The drone's satellite antenna stands on a short mast that must fold outward by 57°, by hand, before the lid can open. Design the foot it turns in. Datum: a level round seat, 44 mm across, with two M4 threads 14.5 mm to either side of its centre, in line with the folding direction. The pivot lies 13 mm above the seat, square to that line. The mast ends in a tongue 14 mm thick, clamped by an M4 bolt with a hand nut. Its heel will be cut to rest on your foot when upright. The tongue's 30 mm round shoulder, with a 1 mm bevel, starts 13 mm from the pivot, and the fold should end against something solid. A careless hand may push with 20 N, 130 mm above the pivot. Rain and vibration; 150 a year.

Clamping a tongue takes two cheeks that can spring together, so the foot is a U bent from 2 mm 5052 sheet. The gap is 14 mm. The bolt closes the cheeks on the tongue, and friction holds the mast.

The floor is 40 mm long, which leaves room for both M4 screws inside the U, one on each side of the tongue.

Round the 4.5 mm pivot hole the cheeks have a 9 mm radius. From there their edges fall away at 40° to both sides. That slope sets the fold: at 57° the mast's shoulder comes down on the edges of both cheeks and stops.

A sideways push of 20 N, 143 mm above the floor, makes 2.9 N m, or about 180 N up and down in the cheeks. The floor then bends over some 4 mm beside the screw heads, at about 28 MPa.

CAD program (FreeCAD, mm):

```python
"""Mast foot. The origin is the pivot, 13 mm above the seat; the mast folds along x."""

import math
import FreeCAD as App
import Part
from FreeCAD import Vector

M4_CLEAR = 4.5
FOOT_L, FOOT_GAP, FOOT_T, FOOT_PIVOT, FOOT_EYE, FOOT_SCREW_X = 40, 14, 2, 13, 9, 14.5
PIVOT_HOLE = 4.5
FOOT_SCREWS = [(-FOOT_SCREW_X, 0), (FOOT_SCREW_X, 0)]
FOOT_SLOPE = math.radians(40)
FOOT_CHEEK = [(FOOT_L / 2, -FOOT_PIVOT), (FOOT_L / 2, (FOOT_EYE - FOOT_L / 2 * math.sin(FOOT_SLOPE)) / math.cos(FOOT_SLOPE)),
              (FOOT_EYE * math.sin(FOOT_SLOPE), FOOT_EYE * math.cos(FOOT_SLOPE))]

floor, side = -FOOT_PIVOT, FOOT_GAP / 2 + FOOT_T


def rounded_bar(width, z, radius):
    """Bar along x, standing on z, with its two long bottom edges rounded."""
    bar = Part.makeBox(2 * FOOT_L, width, 80, Vector(-FOOT_L, -width / 2, z))
    edges = [e for e in bar.Edges
             if abs(e.CenterOfMass.z - z) < 1e-3 and abs(e.CenterOfMass.x) < 1e-3]
    return bar.makeFillet(radius, edges)


outer = rounded_bar(2 * side, floor, 2 * FOOT_T)
gap = rounded_bar(FOOT_GAP, floor + FOOT_T, FOOT_T)

# side view: straight flanks that run tangent into the eye
right = [Vector(x, -side, z) for x, z in FOOT_CHEEK]
left = [Vector(-x, -side, z) for x, z in FOOT_CHEEK[::-1]]
flanks = Part.makePolygon(left + right)
eye = Part.Arc(right[-1], Vector(0, -side, FOOT_EYE), left[0]).toShape()
cheek = Part.Face(Part.Wire(flanks.Edges + [eye])).extrude(Vector(0, 2 * side, 0))

part = cheek.common(outer).cut(gap)
part = part.cut(Part.makeCylinder(PIVOT_HOLE / 2, 2 * side + 2, Vector(0, -side - 1, 0), Vector(0, 1, 0)))
for x, y in FOOT_SCREWS:
    part = part.cut(Part.makeCylinder(M4_CLEAR / 2, FOOT_T + 2, Vector(x, y, floor - 1)))

result = part.removeSplitter()
Part.show(result)
```
